- 200 a year are needed, for outdoor use on a six-rotor drone.
- It joins the hub to the folding hinge of a side arm, and carries an antenna.
- Datum: its inner end, x outward.
- Hub socket: bore 40.1, from x 0 to 70, with a 4.1 mm cross hole at x 51.
- Hinge socket: bore 40.1, from x 132 to 192, with a 4.1 mm cross hole at x 158. Both cross holes are level.
- Antenna clamp: 40 mm bore, 26 long, centred at x 117. The antenna's 2 mm lead enters there from one side.
- Inside run two 4.8 mm power leads and a 2.5 mm signal lead, from x 137 outward in a sleeve 10.6 across.
- The rotor lifts with up to 182 N, 675 mm beyond the mouth of the hub socket.

Bending governs: 182 N × 0.675 m = 123 N m at the mouth of the hub socket. A 40 mm tube with 2 mm walls has a section modulus of 2,161 mm³, so the stress is 57 MPa. The 36 mm bore leaves ample room for the leads.

The material is phenolic laminate on the parts list, ordered as roll-wrapped carbon-epoxy tube of at least 70 GPa and 500 MPa. Strength has a wide margin; the stiffness is what keeps the rotor steady.

The tube is bought in lengths, sawn to 192 mm so that it reaches both socket floors, and drilled in a jig. The two 4.1 mm cross holes run level through the sides, where lift causes almost no bending stress. The antenna's 6 mm hole at x 117 goes through one wall only, for the same reason and to leave the other side whole.

The part in FreeCAD (millimetres):

```python
"""Side stub tube."""

import FreeCAD as App
import Part
from FreeCAD import Vector

X = Vector(1, 0, 0)
Y = Vector(0, 1, 0)
ARM_REACH, FOLD_REACH = 737, 538  # hub wall and fold to the rotor axis
TUBE_D, TUBE_WALL = 40, 2
ROOT_SOCKET = 41
ROOT_BORE_DEPTH = 70
ROOT_RIVET = 19
NOSE_L = 21
SLEEVE_BORE_DEPTH = 60
INNER_HINGE_L = 75
HINGE_RIVET = 49
DIPOLE_X = -90


def rod(at, way, d, length):
    return Part.makeCylinder(d / 2, length, Vector(*at), way)


def tube(outside, bore, length, cross_holes=()):
    """A tube along X from the origin, with holes (x, diameter) right across it along Y."""
    piece = rod((0, 0, 0), X, outside, length).cut(rod((0, 0, 0), X, bore, length))
    for x, d in cross_holes:
        piece = piece.cut(rod((x, -outside, 0), Y, d, 2 * outside))
    return piece


def stub_start(nose):
    return FOLD_REACH - ARM_REACH + nose + ROOT_SOCKET - ROOT_BORE_DEPTH


def stub_tube(nose):
    start = stub_start(nose)
    return tube(TUBE_D, TUBE_D - 2 * TUBE_WALL, SLEEVE_BORE_DEPTH - INNER_HINGE_L - start, [(ROOT_BORE_DEPTH - ROOT_RIVET, 4.1), (-HINGE_RIVET - start, 4.1)])


def make_side_stub_tube():
    piece = stub_tube(NOSE_L)
    return piece.cut(rod((DIPOLE_X - stub_start(NOSE_L), 0, 0), Y, 6, TUBE_D))  # for the antenna's lead


result = make_side_stub_tube()
Part.show(result)
```
